This part covers the right drive wheel of a robot vacuum and carries its swing arm. Sizes in mm: "out" from the robot's centre plane, y aft of the axle, z above the floor.
- It stands on a chassis plate, z 16 to 18. The front end of the plate's opening, y -68.6 to -57.6, runs from 82.9 to 142.9 out; behind that, as far as y 37.6, the opening runs from 103.2 to 140.8 out.
- Wheel: 66 across, 18 wide, centred 114 out, axle at z 33.
- The arm swings down 25 degrees on a 4 x 60 pin at y -63.6, z 21.1. Ribs on the plate, with their faces 82.7 and 143.3 out, close the pin's ends. Raised, its gearbox must stop at z 50.5 above the axle, 130 to 138 out.
- The arm's lever, 133 to 136 out and y -75 to -69, holds a spring at z 66. The spring pulls 9 N aft and is 78 long.
- A switch, 5.8 x 12.8, clips into a 2 mm wall with its top at z 58, 134.5 out, y -42.
- The motor's lead leaves near 90 out, y -56.
- Wheel load 18 N. Nothing above z 72.
- 30,000 a year.

The housing must locate a pin, stop an arm at both ends and anchor a spring, so one moulded ABS hood does all of it. Walls and roof are 2 mm. The roof lies at z 58, where the switch needs it; the tyre reaches 66, so a rounded arch rises over it with 1.8 mm to spare.

The upper stop is a rib under the roof, above the axle. The spring pulls 45 mm above the pin and so bears 9 x 45 / 63.6 = 6 N of the wheel's 18 N; the rib takes the other 12 N. The pin is left with 11 N from the spring (9 N along, 6 N upright), the wheel's thrust, and the tilt from the 20 mm between wheel and rib. The lower stop is the end of the slot that the arm's lever moves in.

The pin is the awkward point: its hole comes within 1 mm of the chassis plate. Two tabs reach down through the plate to z 16. They leave 3 mm under the hole, and they also locate the housing in the opening. The pin slips in with 0.15 mm of play.

A post on the roof carries the spring's far hook. Three bosses take 2.9 mm tapping screws from below, so no screw head needs room beside the wheel.

The model, in CadQuery:

```python
"""Right wheel housing."""

import math
import cadquery as cq

WALL = 2
DRAFT = 0.6  # degrees
ROOT = 1
PILOT = 2.3
BOSS = 6
BELLY, FLOOR = 16, 18  # the chassis plate
BOX_H = 10
BOX_R = (17.5, 14.3)  # at the output, at the motor
WHEEL_R = 33
ARM_X, ARM_TILT, ARM_DROP = 126, 6, 25  # gearbox floor; degrees up toward the motor; degrees of swing
ARM_PIVOT = (62, -18.5)
PIVOT_PIN = (4, 60)
LEVER_Y, SPRING_X, SPRING_Z, SPRING_L = (-75, -69), 134.5, 66, 78
HOOD_X, HOOD_Y, HOOD_TOP = (83, 101.2, 142.8), (-79.4, -37.5, 39.6), 58
HOOD_SCREWS = [(80.6, -46), (145.2, 8), (120, 42)]
DROP_SWITCH = (SPRING_X, -42)
DROP_BODY = (5.8, 12.8)
PIVOT_TAB, PIVOT_PLAY = 11, 0.15  # the tabs that carry the pivot pin and locate a housing in the chassis
MOTOR_LEAD = (90, -56)


def polar(r, angle, at=(0, 0)):
    return at[0] + r * math.cos(math.radians(angle)), at[1] + r * math.sin(math.radians(angle))


def turn(point, angle, about=(0, 0)):
    x, y = point[0] - about[0], point[1] - about[1]
    return polar(math.hypot(x, y), math.degrees(math.atan2(y, x)) + angle, about)


def lean(height, angle=DRAFT):
    return height * math.tan(math.radians(angle))


def outline(*corners):
    """A polygon; a corner (x, y, r) is rounded."""
    points = [c[:2] for c in corners]
    sketch = cq.Sketch().polygon([*points, points[0]])
    for x, y, r in (c for c in corners if len(c) > 2):
        sketch = sketch.reset().vertices(cq.selectors.NearestToPointSelector((x, y, 0))).fillet(r)
    return sketch.reset()


def level(z):
    return cq.Workplane("XY", origin=(0, 0, z))


def pilot(z0, z1, d=PILOT):
    """A screw's pilot hole from z0 to z1, with its lead-in."""
    way, taper = math.copysign(0.4, z1 - z0), lean(abs(z1 - z0)) / 2
    return (
        cq.Workplane("XZ")
        .polyline([(0, z0), (d / 2 + 0.4, z0), (d / 2 + taper, z0 + way), (d / 2 - taper, z1), (0, z1)])
        .close()
        .revolve(360, (0, 0), (0, 1))
    )


def on_arm(point):
    """A point (along, up) of a wheel arm as (y, z) of the robot."""
    along, up = turn(point, ARM_TILT)
    return -along, WHEEL_R + up


PIVOT_Y, PIVOT_Z = on_arm(ARM_PIVOT)


def hood_outline(inset=0):
    (x0, x1, x2), (y0, y1, y2), i = HOOD_X, HOOD_Y, inset
    return outline((x0 + i, y0 + i, 5 - i), (x2 - i, y0 + i, 6 - i), (x2 - i, y2 - i, 5 - i), (x1 + i, y2 - i, 5 - i), (x1 + i, y1 - i, 1 + i), (x0 + i, y1 - i, 5 - i))


def wheel_arch(inset):
    """The crown of the housing over the tyre."""
    r, x0, x1 = WHEEL_R + 3.8 - inset, HOOD_X[1] + 0.6 + inset, ARM_X + 0.4 - inset
    edge = ROOT + WALL - inset
    drum = (
        cq.Workplane("XZ", origin=(0, 0, WHEEL_R))
        .placeSketch(outline((x0 - 0.6, 0), (x0 + 0.4, -r, edge), (x1 - 0.4, -r, edge), (x1 + 0.6, 0)))
        .revolve(360, (0, 0), (1, 0))
    )
    bottom = HOOD_TOP - 0.5 - inset
    return drum.intersect(level(bottom).center(100, 0).rect(200, 100).extrude(80 - bottom))


SPRING_POST_Y = LEVER_Y[1] + SPRING_L


def make_left_housing():
    """Hood over wheel and arm. A rib under its roof is the arm's upper stop, the end of the lever's slot the lower one.
    The pivot pin slips into two tabs that reach down into the chassis, and ribs of the chassis close its ends."""
    foot, tip = [turn((LEVER_Y[1], z), -ARM_DROP, (PIVOT_Y, PIVOT_Z)) for z in (50, SPRING_Z)]
    foot, tip = [turn((LEVER_Y[0], z), -ARM_DROP, (PIVOT_Y, PIVOT_Z)) for z in (50, SPRING_Z)] if False else (foot, tip)
    slot_end = foot[0] + (tip[0] - foot[0]) * (HOOD_TOP - foot[1]) / (tip[1] - foot[1])
    roof = HOOD_TOP - WALL

    # hood and screw bosses
    housing = level(FLOOR).placeSketch(hood_outline()).extrude(HOOD_TOP - FLOOR, taper=DRAFT)
    housing = housing.union(wheel_arch(0))
    housing = housing.union(level(FLOOR).pushPoints(HOOD_SCREWS).circle(BOSS / 2).extrude(11, taper=DRAFT))

    # room for wheel and arm
    room = level(FLOOR).placeSketch(hood_outline(WALL)).extrude(roof - FLOOR, taper=DRAFT)
    room = room.faces(">Z").edges().fillet(ROOT)
    housing = housing.cut(room).cut(wheel_arch(WALL))

    # pivot tabs, arm stop and spring post
    tabs = (
        level(FLOOR)
        .pushPoints([(x, PIVOT_Y + 0.5) for x in (HOOD_X[0] + WALL / 2, HOOD_X[2] - WALL / 2)])
        .slot2D(PIVOT_TAB - 0.2, WALL, 90)
        .extrude(BELLY - FLOOR, taper=4)
    )
    stop = (
        level(roof)
        .center(ARM_X + (4 + BOX_H + WALL) / 2, 0)
        .rect(BOX_H + WALL - 4, 1.6)
        .extrude(WHEEL_R + BOX_R[0] - roof, taper=DRAFT)
    )
    spring_post = (
        level(HOOD_TOP)
        .center(SPRING_X, SPRING_POST_Y + (7 - 0.08) / 2)
        .rect(3.2, 7.08)
        .extrude(SPRING_Z + 4 - HOOD_TOP, taper=DRAFT)
    )
    housing = housing.union(tabs).union(stop).union(spring_post)

    # screw holes
    for x, y in HOOD_SCREWS:
        housing = housing.cut(pilot(FLOOR, FLOOR + 9.5).translate((x, y, 0)))

    # openings in the roof: lever, drop switch, motor lead
    slot_start = LEVER_Y[0] - 1
    lever_slot = level(roof).center(SPRING_X, (slot_start + slot_end) / 2).rect(4.4, slot_end - slot_start).extrude(WALL)
    switch = level(roof).center(*DROP_SWITCH).rect(DROP_BODY[0] + 0.2, DROP_BODY[1] + 0.2).extrude(WALL)
    lead = level(roof).center(*MOTOR_LEAD).slot2D(14, 7, 90).extrude(WALL)
    housing = housing.cut(lever_slot).cut(switch).cut(lead)

    # cross holes for the pivot pin and the spring
    pivot = cq.Workplane("YZ", origin=(80, 0, 0)).moveTo(PIVOT_Y, PIVOT_Z).circle((PIVOT_PIN[0] + PIVOT_PLAY) / 2).extrude(65)
    spring_hole = cq.Workplane("YZ", origin=(130, 0, 0)).moveTo(SPRING_POST_Y + 3, SPRING_Z).circle(1.1).extrude(10)
    return housing.cut(pivot).cut(spring_hole)


result = make_left_housing().mirror("YZ")
```
